20,000 hinge pins a year are needed for the rear bracket of a small air cylinder. Working from the middle of the bracket, its two ears run from 5.15 to 10 mm on each side and have 10 mm holes in line. A machine lug, 10 mm thick with a 10 mm hole, sits between them. The cylinder swings on this joint as it works, in clean indoor air with some grease.

The pin must turn freely, stay in place in both directions, and come out with hand tools when the cylinder is changed. It may stand out up to 5 mm beyond each ear. The steady load is up to 491 N, with stop blows of an estimated 2.9 kN, across the pin through the lug.

The holes set the diameter: 9.93 mm leaves 0.07 mm to turn in. Strength is no issue. Under the blow, two shear planes of 77 mm² see 19 MPa, and 2.9 kN at the middle of a 15.15 mm span bends the pin at about 114 MPa, which C45 bears.

A head or a press fit would hold it, but a plain pin with a retaining ring at each end can be drawn out from either side with pliers. The grooves suit DIN 471 10 x 1 rings. They are 9.6 mm across and 1.15 mm wide, and start 10.1 mm from the middle, 0.1 mm outside each ear and clear of the loaded length.

The pin is 25.6 mm long, so it stands out 2.8 mm at each side. That leaves 1.55 mm of steel beyond each groove, including a 0.5 mm chamfer that leads the pin into the holes. C45 bar is turned, then ground centreless for a smooth running face, and plated.

The model, in CadQuery:

```python
"""Clevis pin."""

import cadquery as cq

FORK_WIDTH = 20
PIN_BORE = 10
PIN_PLAY = 0.07
PIN_D = PIN_BORE - PIN_PLAY
PIN_LENGTH = 25.6
PIN_CHAMFER = 0.5
PIN_GROOVE_D = 9.6
PIN_GROOVE_WIDTH = 1.15
PIN_GROOVE_AT = FORK_WIDTH / 2 + 0.1


def band(inner_d, outer_d, z, width):
    """A plain ring or groove that starts at z."""
    return (
        cq.Workplane("XY", origin=(0, 0, z))
        .circle(outer_d / 2)
        .circle(inner_d / 2)
        .extrude(width)
    )


pin = (
    cq.Workplane("XY")
    .cylinder(PIN_LENGTH, PIN_D / 2)
    .edges("%CIRCLE")
    .chamfer(PIN_CHAMFER)
)
for z in (PIN_GROOVE_AT, -PIN_GROOVE_AT - PIN_GROOVE_WIDTH):
    pin = pin.cut(band(PIN_GROOVE_D, PIN_BORE, z, PIN_GROOVE_WIDTH))

result = pin
```
